- On a motor shaft, drives a sliding yoke and lifts the inlet valve's rocker.
- Datum: the yoke's mid-plane on the shaft axis, positive toward the motor.
- Shaft: 10 mm, from 5.5 mm on, with a 3 mm key whose top lies 6.2 mm from the axis. The key must be locked against rattling.
- Yoke roller: bearing 6 × 19 × 6, centred at 0, 12.5 mm off the axis. The yoke fills ±4.5 mm.
- Valve roller: bearing 20 × 32 × 7, centred at 18 mm, 2.5 mm off the axis, 60° behind the yoke roller in the sense of rotation, which is clockwise as seen from the yoke toward the motor.
- Inner rings: 10.2 and 23.8 mm outside; shoulders mustn't touch the outer rings.
- A second hub begins at 22.5 mm.
- Room: 32 mm below the axis.
- 150 N on the yoke roller, 1.9 N m, 72 rpm, 10,000 hours in dry helium. 300 a year.

Both offsets sit in one piece, so the 60° between stroke and valve can't slip. Because they lie off the shaft axis, the part is milled from 42CrMo4 with stock on the seats. It is then broached, nitrided and ground.

A 36 mm web, 8 mm thick, starts 1 mm beside the yoke and carries the pin. The pin is 6 mm at the roller and 9 mm behind it. At its shoulder 150 N × 3 mm gives 21 MPa. A groove beyond the roller takes a retaining clip.

The valve seat is 20.01 mm for a light press fit. Offset by 2.5 mm, it still leaves 2.5 mm of wall round the shaft. Shoulders of 9 and 23.5 mm stay below the inner rings' outsides.

The keyway runs right through, for the broach. A radial M4 hole in the web puts a set screw on the key.

CAD program (build123d, mm):

```python
"""Crank."""

from math import cos, radians, sin
from build123d import *

PRESS = 0.01
RIGHT = (1, 0, 0)
SHAFT_D = 10
THROW = 12.5
CAM = 2.5
CAM_LEAD = 30
CRANK_AT = (-THROW * cos(radians(CAM_LEAD)), THROW * sin(radians(CAM_LEAD)))
DRIVE_BEARING, CAM_BEARING = (6, 10.2, 19, 6), (20, 23.8, 32, 7)  # 626 and 6804: bore, inner ring, outside, width
WEB_D, WEB_X, WEB_T, SHOULDER_D, PIN_SHOULDER, CRANK_END, HUB_END = 36, 5.5, 8, 23.5, 9, 22.5, 38.5
CLIP_D = 5
CLIP_GROOVE = 0.75
KEYWAY = 6.4
KEYWAY_W = 3.02
SET_SCREWS, CRANK_PIN = (WEB_X + WEB_T / 2, HUB_END - 4), DRIVE_BEARING[0] + PRESS / 2
INLET = (18, 11)


def rod(d, start, end, at=((0, 0),), mode=Mode.ADD):
    with Locations(*[(x, y, (start + end) / 2) for x, y in at]):
        Cylinder(d / 2, abs(end - start), mode=mode)


def bore(d, start, end, at=((0, 0),)):
    rod(d, start, end, at, Mode.SUBTRACT)


def drilled(d, depth, mouths, way):
    with Locations(*[Plane(mouth, z_dir=way) for mouth in mouths]):
        Cylinder(d / 2, depth, align=(Align.CENTER, Align.CENTER, Align.MIN), mode=Mode.SUBTRACT)


def keyed_bore(set_screw):
    bore(SHAFT_D, 0, HUB_END)
    Box(KEYWAY, KEYWAY_W, HUB_END, align=(Align.MIN, Align.CENTER, Align.MIN), mode=Mode.SUBTRACT)
    drilled(4, WEB_D, [(0, 0, set_screw)], RIGHT)


half, pin, cam = DRIVE_BEARING[3] / 2, [CRANK_AT], [(0, CAM)]
with BuildPart() as crank:
    rod(WEB_D, WEB_X, WEB_X + WEB_T)
    rod(SHOULDER_D, WEB_X, INLET[0] - CAM_BEARING[3] / 2, cam)
    rod(CAM_BEARING[0] + PRESS, WEB_X, CRANK_END, cam)
    rod(PIN_SHOULDER, half, WEB_X, pin)
    rod(CRANK_PIN, -half, half, pin)
    rod(CLIP_D, -WEB_X, 0, pin)
    rod(CRANK_PIN, -WEB_X, -half - CLIP_GROOVE, pin)
    keyed_bore(SET_SCREWS[0])

result = crank.part
```
